- Job: lower wall of the waveguide that leads microwaves from a magnetron into an oven's cavity; it also carries the magnetron, which hangs beneath it.
- Datum: the magnetron's antenna axis and the shelf's underside.
- Cavity wall: upright, 56.4 mm to the left of the axis; the shelf is welded to it.
- Waveguide hood: welded on top, 80 wide and 84 long inside from the cavity wall, with a flat rim out to 55 each side of the axis.
- Magnetron: 0.9 kg, with an 18 mm collar round the antenna and four M4 threads on a 35 × 95 rectangle, the 95 along the cavity wall. Its anode current returns through this joint. Its body reaches 40 toward the wall.
- Two wire clips for 4.8 mm holes, outside the hood's rim, to hold the harness.
- Fan duct: against the cavity wall under the shelf, from 40 mm behind the axis (+Y) rearward; its top is 7 mm below the shelf's underside.
- Air around it is hot. 200,000 a year.

The magnetron needs a flat seat and a conducting joint, so the shelf is plain 0.8 mm DC01 from a progressive die. It is painted after welding, so toothed washers under the heads of the magnetron's screws bite through the paint and let the anode current cross that joint.

The plate is 160 wide, which leaves room for the clip holes at 72 mm each side, clear of the hood's rim. A 19 mm hole passes the 18 mm collar, and four 4.5 mm holes take the M4 screws.

One flange, 92 long, turns 14 mm down the cavity wall for the welds. Down is the free side: above is the waveguide, and the magnetron's body ends some 15 mm short of the flange. Only the fan duct is in the way, so the flange's middle sits 6.5 mm forward of the axis and its rear end stops 0.5 mm short of the duct. The hanging weight puts 8.8 N × 56 mm = 0.5 N·m on the wall joint. The hood welded on top makes a closed box with the shelf and stiffens it against that.

The part in CadQuery (millimetres):

```python
"""Waveguide shelf."""

import math

import cadquery as cq

THIN = 0.6
SHEET = 0.8
LIP = 14
CLIP_HOLE = 4.8
CAV_X = -44
CAV_W = 418
SIDE_X = CAV_X + CAV_W / 2 + THIN  # outer face of the right wall
GUIDE_L = 84
ANTENNA_X = 222
MAGNETRON_HOLES = [(x, y) for x in (-17.5, 17.5) for y in (-47.5, 47.5)]
SHELF_CLIPS = [(33, y) for y in (72, -72)]

k, start = 2 * SHEET, SIDE_X - ANTENNA_X
c = math.sqrt(0.5)

shelf = (
    cq.Workplane("XY", origin=(start + k, 0, 0))
    .box(GUIDE_L + 11, 160, SHEET, centered=(False, True, False))
    .edges("|Z and >X")
    .fillet(4)
    .faces(">Z")
    .workplane(origin=(0, 0, 0))
    .hole(2 * 9.5)
    .pushPoints(MAGNETRON_HOLES)
    .hole(2 * 2.25)
    .pushPoints(SHELF_CLIPS)
    .hole(CLIP_HOLE)
)

# lip folded down along the left edge, with inner bend radius SHEET
flange = (
    cq.Workplane("XZ", origin=(start + k, -6.5, 0))
    .moveTo(0, SHEET)
    .threePointArc((-k * c, k * c - SHEET), (-k, -SHEET))
    .lineTo(-k, SHEET - LIP)
    .lineTo(-SHEET, SHEET - LIP)
    .lineTo(-SHEET, -SHEET)
    .threePointArc((-SHEET * c, SHEET * c - SHEET), (0, 0))
    .close()
    .extrude(92 / 2, both=True)
)

result = shelf.union(flange)
```
